Body of a spring-loaded outlet valve that also holds the discharge tube. Lengths are from its inner tip.
- Screws into an M12 x 1 port and seals with its tip on the flat floor. The port's thread is full only from 3 mm off the floor.
- A cover round the port reaches out to 17.7 mm. The body must be turned by a socket from beyond it.
- Holds a pressed-in seat (8.08 mm across, 3.4 mm long, with a 45° cone 4.4 mm wide at its mouth), a 5 mm ball with 2 mm of lift, and a spring of 3.9 mm outside diameter, 11 mm long when fitted.
- Takes a tube of 3 x 2 mm. A nut, M8 x 1 with an inner cone of 26.6° to the axis, closes the body on it.
- Pressure 1 bar; strong reagents; 15 to 40 °C.
- 10,000 a year.

Ball, spring and tube go into one body, so the valve comes out whole for cleaning. It is PTFE for the reagents, turned from rod, with the hexagon milled.

The first 3 mm are a plain nose that keeps clear of the port's imperfect thread. The 13 mm hexagon starts at 18 mm, 0.3 mm outside the cover, where a socket reaches it.

From the tip, an 8 mm pocket takes the seat, a 6 mm chamber the ball and a 4.2 mm pocket the spring. That pocket's rim stops the ball after 2 mm. A ball on a plain rim would shut off the flow, so a slot, 3 mm wide and 5.9 mm long, crosses the rim and leaves about 0.85 mm open at each end.

The outer end has the M8 x 1 thread and a cone that falls from 6.6 to 4.6 mm over 2 mm. The tube's socket is 2.9 mm across and 9 mm deep, 0.1 mm tight, with a 3.6 mm mouth to lead the tube in. The nut presses the soft cone onto the tube.

The model, in CadQuery:

```python
"""Outlet valve."""

from math import cos, radians, sqrt
import cadquery as cq

FINE = 1  # pitch of the valves' threads
PORT_D = 12
VALVE_HEAD_D, VALVE_AF, RELIEF_W, RELIEF_DEPTH = 15, 13, 2, 0.7
VALVE_NOSE = 3 * FINE  # the full thread starts here, behind the tap's lead in the port
OUTLET_BALL, OUTLET_LIFT, OUTLET_CHAMBER_D, POCKET_D, OUTLET_BORE = 5, 2, 6, 4.2, 2
SEAT_D, SEAT_L, SEAT_MOUTH, BYPASS_W, BYPASS_DEPTH = 8, 3.5, 4.4, 3, 3
OUTLET_SHANK = 18
OUTLET_HEAD_END = 23
CHUCK_D, CHUCK_THREAD_END = 8, 32
CONE_D, CONE_TIP_D, CONE_START, CONE_END = 6.6, 4.6, 35, 37
SOCKET_D, SOCKET_MOUTH, SOCKET_FLOOR = 2.9, 3.6, 28  # takes FEP tube 3 x 2
SPRING_D = 3.9
WIRE = 0.25
SPRING_FITTED = 11
OUTLET_REST = SEAT_L - SEAT_MOUTH / 2 + OUTLET_BALL / sqrt(2)
SPRING_START = OUTLET_REST + sqrt((OUTLET_BALL / 2) ** 2 - (SPRING_D / 2 - WIRE) ** 2)
CHAMBER_FLOOR = OUTLET_REST + OUTLET_LIFT + sqrt(OUTLET_BALL**2 - POCKET_D**2) / 2
POCKET_FLOOR = SPRING_START + SPRING_FITTED


def spanner_hexagon(start, height):
    return (
        cq.Workplane("XY", origin=(0, 0, start))
        .circle(VALVE_HEAD_D)
        .polygon(6, VALVE_AF / cos(radians(30)))
        .extrude(height)
    )


r, root, head, chuck, relief = PORT_D / 2, PORT_D / 2 - RELIEF_DEPTH, VALVE_HEAD_D / 2, CHUCK_D / 2, OUTLET_HEAD_END + RELIEF_W
valve = (
    cq.Workplane("XZ")
    .polyline([
        (0, 0), (root, 0), (root, VALVE_NOSE - RELIEF_DEPTH), (r, VALVE_NOSE), (r, OUTLET_SHANK), (head, OUTLET_SHANK), (head, OUTLET_HEAD_END),
        (chuck - RELIEF_DEPTH, OUTLET_HEAD_END), (chuck - RELIEF_DEPTH, relief),
        (chuck, relief), (chuck, CHUCK_THREAD_END - RELIEF_DEPTH), (CONE_D / 2, CHUCK_THREAD_END), (CONE_D / 2, CONE_START),
        (CONE_TIP_D / 2, CONE_END), (SOCKET_MOUTH / 2, CONE_END), (0, CONE_END - SOCKET_MOUTH / 2),
    ])
    .close()
    .revolve(360, (0, 0, 0), (0, 1, 0))
)
for d, depth in ((SEAT_D, SEAT_L), (OUTLET_CHAMBER_D, CHAMBER_FLOOR), (POCKET_D, POCKET_FLOOR), (OUTLET_BORE, CONE_END)):
    valve = valve.cut(cq.Workplane("XY").circle(d / 2).extrude(depth))

# the liquid passes the ball here when it lies on its stop
bypass = (
    cq.Workplane("XY", origin=(0, 0, CHAMBER_FLOOR))
    .slot2D(OUTLET_CHAMBER_D - 0.1, BYPASS_W)
    .extrude(BYPASS_DEPTH)
)
socket = cq.Workplane("XY", origin=(0, 0, SOCKET_FLOOR)).circle(SOCKET_D / 2).extrude(CONE_END - SOCKET_FLOOR)

result = (
    valve.cut(bypass)
    .cut(socket)
    .cut(spanner_hexagon(OUTLET_SHANK, OUTLET_HEAD_END - OUTLET_SHANK))
)
```
